- Links a small vacuum valve disc to its spring, in the centre of a radiator cap's main valve. When the engine cools, the disc must open downward by 2 mm and no more.
- Datum: the upper face of the main valve's floor. A 4.2 mm guide hole runs from there 2.5 mm down.
- The spring stands on the floor round the pin: 6.4 mm inside, 7.6 outside, 6 mm high when shut, pushing up with 2.2 N.
- The disc is 1 mm thick with a 3.1 mm hole. Shut, its upper face is 3.3 mm below the datum.
- Free space above: 18 mm across and 15 high.
- Hot glycol and steam.
- The pin goes in from above and must then hold the disc for good.
- 1,500 a year.

The pin has a diameter for each task. A 9 mm head, 1 mm thick, covers the 7.6 mm spring. Below it a step 6 mm across fits inside the spring and ends 2 mm above the floor. It cannot enter the 4.2 mm hole, so it stops the disc after 2 mm of travel. The 4 mm shank slides in the guide with 0.1 mm of play a side.

At the foot the shank steps down to 3 mm for the disc, and the shoulder rests on the disc's upper face. The tail is riveted over below it to 4.5 mm across and 0.8 thick, wider than the 3.1 mm hole. That needs no thread or clip in a part 12 mm long.

C260 brass suits both steps: it can be turned, it is ductile enough to rivet, and it stands hot coolant.

CAD program (FreeCAD, mm):

```python
"""Vent pin, riveted, with the valve shut. Z = 0 is the top of the radiator's tank; the brief's datum, the upper face of the main valve's floor, is at SPRING_Z, 5.25 mm above it."""

import FreeCAD as App
import Part
from FreeCAD import Vector

SEAT_Z = 2
LOWER_SEAL_T = 2
LOWER_SQUEEZE = 0.25
CUP_Z = SEAT_Z - LOWER_SQUEEZE + LOWER_SEAL_T
FLOOR_T = 1.5
VENT_LIFT = 2
SPRING_Z = CUP_Z + FLOOR_T
PIN_HEAD, PIN_STOP, PIN_D, PIN_END, PIN_TAIL = (9, 1), 6, 4, 3, (4.5, 0.8)
VENT_DISC_T = 1
VENT_Z = CUP_Z - LOWER_SEAL_T + 0.2  # as the coolant's pressure seats the disc
VENT_SPRING = 7.6, 0.6, 3, 8, 6  # 2.2 N on a seat 17.5 across: opens at 9 kPa of vacuum

PIN_TOP, PIN_FOOT = SPRING_Z + VENT_SPRING[4], VENT_Z - VENT_DISC_T


def cylinder(d, z0, z1):
    return Part.makeCylinder(d / 2, z1 - z0, Vector(0, 0, z0))


tail = cylinder(PIN_TAIL[0], PIN_FOOT - PIN_TAIL[1], PIN_FOOT)
result = tail.multiFuse([
    cylinder(PIN_END, PIN_FOOT, VENT_Z),
    cylinder(PIN_D, VENT_Z, SPRING_Z + VENT_LIFT),
    cylinder(PIN_STOP, SPRING_Z + VENT_LIFT, PIN_TOP),
    cylinder(PIN_HEAD[0], PIN_TOP, PIN_TOP + PIN_HEAD[1]),
]).removeSplitter()
Part.show(result)
```
